A survey drone measures airspeed with a 5 mm tube that sticks 48 mm out of its hollow plastic nose cap. The cap's solid tip grips the tube over only the first 9 mm. We need a second support for the tube's inner end, which lies 26 mm behind the cap's foremost point.

Measure aft from that point and up from the tube's axis. The cavity is a rounded arch. At 17 mm aft its half width is 30.5 mm and its top 24.4 mm up; at 24 mm aft these are 34.2 and 27.3 mm. It is open to the rear. Two 2.2 x 6.5 mm tapping screws come in square to the cap's surface, 19 mm aft, 19 mm up and 27 mm to each side.

Allow for a 10 N sideways knock at the tube's tip. Build: 100 a year.

The knock acts about 52 mm ahead of the grip in the tip. With a support centred 17 mm behind that grip, the reaction is 10 x 52 / 17 = 31 N, so a light plastic block is enough.

I fill the upper part of the cavity with one block, 9 mm long, from 17 to 26 mm aft. It ends flush with the tube, which leaves the tube's end free for its hoses. The block follows the cap's inside, so it centres itself as it slides in from behind. Its last 2 mm run straight while the cavity widens.

A 5.2 mm bore takes the tube with room for glue. The block stops 7 mm below the axis, which leaves 4.4 mm under the bore. Two 1.8 mm pilot holes let the screws cut their own thread.

The curved outside would take long to mill. I print it in ASA with its flat rear face on the bed.

The model, in CadQuery:

```python
"""Probe holder. Carries the pitot tube's inner end, on the nose cap's two screws.

x runs aft and z up; the cap's foremost point lies at x = -2, the tube's axis at y = 0, z = 219.
"""

import math
import cadquery as cq

PRINT_WALL = 1.3
NOSE = [(-2, 8, 209, 225, 2), (1, 17, 199, 234, 2.3), (9, 28, 187, 242, 2.7), (22, 36, 177, 248, 3), (42, 43, 171, 255, 3.4)]
CROWN, LEAN = 0.06, 0.045  # the top and bottom fall away from the middle toward the sides
NOSE_X = 42
PITOT_Z = 219
PITOT_D = 5
NOSE_SCREW = (17, 134)
BLOCK_T = 9


def steps(a, b, n):
    return [a + (b - a) * k / n for k in range(n + 1)]


def through(points):
    return cq.Edge.makeSpline(points, parameters=list(range(len(points))))


def blend(rows, x):
    """The row at station x, on curves that pass through the rows and never overshoot them."""
    k = min(max(sum(r[0] <= x for r in rows) - 1, 0), len(rows) - 2)
    rate = lambda j, i: (rows[j + 1][i] - rows[j][i]) / (rows[j + 1][0] - rows[j][0])

    def slope(j, i):
        p, q = rate(max(j - 1, 0), i), rate(min(j, len(rows) - 2), i)
        return 2 * p * q / (p + q) if p * q > 0 else 0

    h = rows[k + 1][0] - rows[k][0]
    t = (x - rows[k][0]) / h
    return [(1 + 2 * t) * (1 - t) ** 2 * rows[k][i] + t * (1 - t) ** 2 * h * slope(k, i) + t * t * (3 - 2 * t) * rows[k + 1][i] + t * t * (t - 1) * h * slope(k + 1, i)
            for i in range(1, len(rows[0]))]


def hull_point(rows, x, turn, wall=0):
    """The point of a hull at station x, turn radians round from the keel; with wall, so far inside it."""
    if wall:
        along = hull_point(rows, x + 0.1, turn) - hull_point(rows, x - 0.1, turn)
        across = hull_point(rows, x, turn + 0.001) - hull_point(rows, x, turn - 0.001)
        out = cq.Vector(0, across.z, -across.y).normalized()
        return hull_point(rows, x, turn) - out * (wall * math.hypot(1, along.dot(out) / along.x))
    half, low, top, full = blend(rows, x)
    s, c, deep = math.sin(turn), math.cos(turn), (top - low) / 2
    r = (abs(s) ** full + abs(c) ** full) ** (-1 / full)
    fall = (full - 2) / 3 * (CROWN * (r * s) ** 2 + LEAN * abs(r * s) * half / deep)
    return cq.Vector(x, half * r * s, low + deep - deep * r * c * (1 - fall))


def stations(rows, start, end, pitch):
    """At even steps along a hull's outline."""
    xs, run = steps(start, end, 1200), [0]
    for a, b in zip(xs, xs[1:]):
        run.append(run[-1] + math.hypot(b - a, max(abs(u - v) for u, v in zip(blend(rows, a)[:3], blend(rows, b)[:3]))))
    for s in steps(0, run[-1], max(round(run[-1] / pitch), 4)):
        k = min(sum(r <= s for r in run), len(run) - 1)
        yield xs[k] - (xs[k] - xs[k - 1]) * (run[k] - s) / (run[k] - run[k - 1])


def hull(rows, start, end, wall=0, pitch=28, count=16):
    """A hull, or the room in it, between two stations."""
    rings = []
    for x in stations(rows, start, end, pitch):
        side = [hull_point(rows, x, turn, wall) for turn in steps(0, math.pi, count)]
        other = [cq.Vector(p.x, -p.y, p.z) for p in side[::-1]]
        rings.append(cq.Wire.assembleEdges([through(side), through(other)]))
    return cq.Solid.makeLoft(rings)


def screw_seat(rows, x, degrees):
    """A plane on a hull's outside, z along its normal."""
    turn = math.radians(degrees)
    along, around = [hull_point(rows, x + a, turn + b) - hull_point(rows, x - a, turn - b) for a, b in ((0.1, 0), (0, 0.001))]
    return cq.Plane(hull_point(rows, x, turn), along, around.cross(along))


start = NOSE_SCREW[0] - 2
slab = cq.Workplane(origin=(start, 0, PITOT_Z - 7)).box(BLOCK_T - 2, 200, 200, centered=(False, True, False))
bore = cq.Workplane("YZ", origin=(0, 0, PITOT_Z)).circle((PITOT_D + 0.2) / 2).extrude(NOSE_X)
screw = cq.Workplane(screw_seat(NOSE, *NOSE_SCREW)).workplane(offset=-0.2).circle(0.9).extrude(-7.2)

holder = (
    cq.Workplane("YZ")
    .newObject([hull(NOSE, 7, NOSE_X - 2, PRINT_WALL + 0.3, pitch=5, count=12)])
    .intersect(slab)
    .faces(">X").wires().toPending().extrude(2)
    .cut(bore)
    .cut(screw)
    .cut(screw.mirror("XZ"))
)

result = holder
```
